- Front door of a benchtop plate reader; users change filters and the lamp behind it.
- Datum: x from the centre plane, y from the fascia's rear plane (forward is negative), z from the bench.
- Fascia recess: 330 mm wide, top at z 124, both measured at y -70; walls close in 1° towards the floor at y -33.5.
- The outer face continues the fascia's arc: radius 1020, foremost at y -66, z 200. Lower edge at z 20.
- Hinge axis at y -43, z 28: 4 mm shoulder screws run 6 mm outwards from x ±116. Their bracket ears, 7 mm wide, run straight back from the axis.
- Thumbs on the bottom corners tip the top forward; it then falls 93° open. The bench takes a leaning hand.
- A 5 x 2 mm magnet in the recess floor at x 42, z 113 holds it shut.
- Wiped with 70% ethanol.
- 400 a year.

The door has a curved face, hinge lugs and a magnet post, so it is one ABS injection moulding, painted to match the fascia. The paint's resistance to ethanol is to be tested.

The skin is 3 mm. A rim along the top and sides makes the edge 8 mm deep and stiffens the wide panel. The bottom has no rim, because the bracket ears lie there when the door is open. At 93° the top edge stops about 3 mm above the bench.

With 1° of draft the door leaves 1.0 to 1.8 mm to the recess at its sides.

Two 1.8 mm lugs with 4.2 mm holes turn on the shoulder screws, each braced by a 1.6 mm gusset. Notches in the side rims let a long drill reach them, so the mould needs no side cores.

The magnet post is 8.2 mm at its root and hollow down to the skin. In ABS about 60% of the skin, 1.8 mm, is the most that leaves no sink mark on the visible face. The post's wall is therefore 1.8 mm at the root; a 9 mm post would have 2.1 mm there, 70%, and might leave a mark. Lugs as thick as the skin itself would surely leave one, so they too are 1.8 mm. Their inner faces lie 0.5 mm from the bracket ears, which keeps the door from shifting sideways, and the gussets overlap them by 1.5 mm.

CAD program (build123d, mm):

```python
"""Service door."""

import math
from build123d import *

X, Y, Z = Vector(1, 0, 0), Vector(0, 1, 0), Vector(0, 0, 1)
SIDES = (-1, 1)
CUT = Mode.SUBTRACT
STANDING = (Align.CENTER, Align.CENTER, Align.MIN)
HALF = 217.5
BOTTOM = 20
TOP = 380
MIDDLE = (BOTTOM + TOP) / 2
MAGNET = (5, 2)
WALL, DRAFT = 3, 1
BOW, BOW_R = 66, 1020
RECESS_HALF, RECESS_Z, RECESS_Y, DOOR_GAP, DOOR_RIM = 165, 124, -33.5, 1.5, 8
SERVICE_AXIS = (-43, 28)
HINGE_X = 116
CATCH = (42, RECESS_Y, 113)


def seat(at, out=Z, x=None):
    return Location(Plane(origin=at, x_dir=x, z_dir=out))


def rods(points, d, length, way=Z, mode=Mode.ADD):
    with Locations(*[seat(p, way) for p in points]):
        Cylinder(d / 2, length, align=STANDING, mode=mode)


def holes(points, d, depth, way=-Z):
    rods(points, d, depth, way, CUT)


def prism(plane, corners, start, end, r=0, mode=Mode.ADD):
    with BuildSketch(plane.offset(start)) as outline:
        Polygon(*corners, align=None)
        if r:
            fillet(outline.vertices(), r)
    extrude(outline.sketch, end - start, dir=plane.z_dir, mode=mode)


def bowed(front, radius=BOW_R, apex=MIDDLE):
    """All that lies behind a face which stands out to y = -front at the height apex."""
    sag = radius - math.sqrt(radius ** 2 - 240 ** 2)
    with BuildPart() as body:
        with BuildSketch(Plane.YZ):
            with BuildLine():
                arc = ThreePointArc((sag - front, apex - 240), (-front, apex), (sag - front, apex + 240))
                Polyline(arc @ 1, (40, apex + 240), (40, apex - 240), arc @ 0)
            make_face()
        extrude(amount=HALF + 60, both=True)
    return body.part


def panel(x0, x1, z0, z1, grow=0, r=0):
    """An upright outline, as (x, z)."""
    with BuildSketch() as outline:
        with Locations(((x0 + x1) / 2, (z0 + z1) / 2)):
            Rectangle(x1 - x0 + 2 * grow, z1 - z0 + 2 * grow)
        if r:
            fillet(outline.vertices(), r + grow)
    return outline.face()


def drafted(outline, y0, y1, draft=DRAFT):
    """An upright outline drawn from y0 to y1, narrowing as it goes."""
    face = Plane.XZ.offset(-y0) * outline
    return Solid.extrude_taper(face if face.normal_at().Y * (y1 - y0) > 0 else -face, Y * (y1 - y0), draft)


def disc(x, z, d):
    return Pos(x, z) * Face(Wire.make_circle(d / 2))


def service_body(wall):
    half, top = RECESS_HALF - DOOR_GAP, RECESS_Z - DOOR_GAP
    return drafted(panel(wall - half, half - wall, BOTTOM - 3 * wall, top - wall), SERVICE_AXIS[0] + 2, -BOW - 4) & bowed(BOW - wall, BOW_R - wall)


drilled = True

y, z = SERVICE_AXIS
with BuildPart() as door:
    add(service_body(0))
    add(bowed(BOW - DOOR_RIM), mode=CUT)
    add(service_body(WALL), mode=CUT)
    for x in (-HINGE_X - 1.4, HINGE_X + 1.4):  # hinge lugs, 60% of the skin, so that they leave no sink mark
        add(drafted(panel(x - 0.9, x + 0.9, z - 4.7, z + 4.7), y - 7, y + 4.5, 0.5))
    for s in SIDES:  # their gussets
        add(drafted(panel(s * (HINGE_X + 7.4) - 6.6, s * (HINGE_X + 7.4) + 6.6, z + 4, z + 5.6), y - 7.5, y + 3, 0.5))
        prism(Plane.XY, [(s * (HINGE_X + a), y + b) for a, b in ((3.6, 3.1), (14.5, -6), (14.5, 3.1))], z + 3.9, z + 5.7, mode=CUT)
    for x in (WALL - RECESS_HALF, RECESS_HALF - WALL):  # the drill reaches the lugs through these notches
        add(drafted(panel(x - 4, x + 4, z - 3.5, z + 3.5), y + 3, y - 3, 3), mode=CUT)
    add(drafted(disc(*CATCH[::2], 8.3), -BOW, RECESS_Y, 0.5) & bowed(BOW - 1))  # post of the magnet, with gussets
    add(drafted(panel(CATCH[0] - 22, CATCH[0] + 22, CATCH[2] - 0.9, CATCH[2] + 0.9), -60.5, RECESS_Y - 2, 0.5))
    for s in SIDES:
        prism(Plane.XY, [(CATCH[0] + s * x, y) for x, y in ((23, -58), (23, RECESS_Y), (5, RECESS_Y))], CATCH[2] - 1, CATCH[2] + 1, mode=CUT)
    add(drafted(disc(*CATCH[::2], MAGNET[0] + 0.1), RECESS_Y, -BOW, 0.5) & bowed(BOW - WALL, BOW_R - WALL), mode=CUT)
    for s in SIDES * drilled:
        holes([(s * (HINGE_X + 4), y, z)], 4.2, 4, -s * X)

result = door.part
```
